Design the output of a robot joint that gives 30 N m, 42 at peak; 1,600 a year. Heights are from the joint plane. Below it, a crossed roller bearing has a 25 mm bore and lies from −6 to −14. At −14 is the reducer's output face, with three M3 threads and three 3 mm pins, 4 mm long, on a 17 mm circle. A lip seal for a 30 mm shaft sits above the bearing. Above the plane, the flange enters an arm link's 60 mm socket, which starts at 0.25 and is 12.25 deep. M3 screws and two 4 mm dowels come in radially at 8.5; one link has its dowels opposite each other, another has them at right angles. An 8 mm cable tube is fixed in the centre, carries an encoder ring at its far end and must run true.

All surfaces that matter are round and share one axis, so the flange is turned from bar, then drilled, reamed and tapped in a jig. The pins set the material: 42 / (3 × 0.0085) = 1.65 kN each, which presses 148 MPa into a hole 3 mm wide over the 3.7 mm that each pin enters. 7075-T6 takes that with a wide margin.

The hub fits the bearing at 24.99 mm and stops 0.3 mm short of the reducer's face. The three M3 screws therefore clamp the bearing's inner ring between shoulder and reducer. The 30 mm neck above it is the seal's running surface.

The rim is 59.96 mm across and 12 high, with a 7 mm wall for the radial threads. It has four threads and, between them, four dowel holes. Only two dowels are used at a time, but four holes suit both links. The tube's 8.03 mm seat is reamed in the same chucking as the hub, so that the encoder ring runs true.

The part in CadQuery (millimetres):

```python
"""Medium output flange."""

import cadquery as cq

SEAM = 0.5  # between two links
SLIDE = 0.04  # play of a spigot
GRIP = 0.02  # half of it is the hub's play in the roller bearing
LEAD = 0.5  # lead-in chamfer
OUTER = 60
ROLLER_BORE, ROLLER_WIDTH = 25, 8
NECK = 30
WEB = 5.5
HUB_SCREW, HUB_SCREW_CLEAR = 3, 3.4
HUB_PCD = 17
SCREW = 3
RADIAL = 8.5  # the radial screws and dowels lie this far from the seam
DOWEL = 4
NUT_DEPTH = 6
FLANGE_RIM, FLANGE_WALL, HUB_SHORT = 12, 7, 0.3
CABLE_TUBE = (6.4, 8)
TUBE_SEAT = CABLE_TUBE[1] + 0.03  # reamed in one chucking with the hub, so that the tube runs true

end = -NUT_DEPTH - ROLLER_WIDTH + HUB_SHORT
hub = (ROLLER_BORE - GRIP / 2) / 2
r = (OUTER - SLIDE) / 2
top = SEAM + FLANGE_RIM
recess = OUTER - 2 * FLANGE_WALL
web = SEAM + WEB

flange_outside = [
    (hub - LEAD, end),
    (hub, end + LEAD),
    (hub, -NUT_DEPTH),
    (NECK / 2 - LEAD, -NUT_DEPTH),
    (NECK / 2, LEAD - NUT_DEPTH),
    (NECK / 2, SEAM),
    (r, SEAM),
    (r, top - LEAD),
    (r - LEAD, top),
]
flange_bore = [
    (recess / 2 + 0.3, top),
    (recess / 2, top - 0.3),
    (recess / 2, web),
    (TUBE_SEAT / 2, web),
    (TUBE_SEAT / 2, end),
]

result = (
    cq.Workplane("XZ")
    .polyline(flange_outside + flange_bore)
    .close()
    .revolve(360, (0, 0, 0), (0, 1, 0))
)

# Clearance holes for the hub screws
hub_end = cq.Workplane("XY", origin=(0, 0, end))
hub_screws = (
    hub_end.polarArray(HUB_PCD / 2, 30, 360, 3)
    .circle(HUB_SCREW_CLEAR / 2)
    .extrude(web - end + 0.2)
)
result = result.cut(hub_screws)

# Blind dowel holes in the hub, with the drill's tip
hub_dowel = (
    cq.Workplane("XZ")
    .polyline([(0, 0), (HUB_SCREW / 2, 0), (HUB_SCREW / 2, 5.5), (0, 5.5 + HUB_SCREW / 2 * 0.6)])
    .close()
    .revolve(360, (0, 0, 0), (0, 1, 0))
    .val()
)
hub_dowels = hub_end.polarArray(HUB_PCD / 2, 90, 360, 3).eachpoint(
    lambda loc: hub_dowel.moved(loc), True
)
result = result.cut(hub_dowels)

# Four radial threads through the rim, and four dowel holes between them
for d, first in ((SCREW, 0), (DOWEL, 45)):
    across = cq.Workplane("YZ", origin=(0, 0, RADIAL)).circle(d / 2).extrude(OUTER / 2 + 1, both=True)
    for angle in (first, first + 90):
        result = result.cut(across.rotate((0, 0, 0), (0, 0, 1), angle))
```
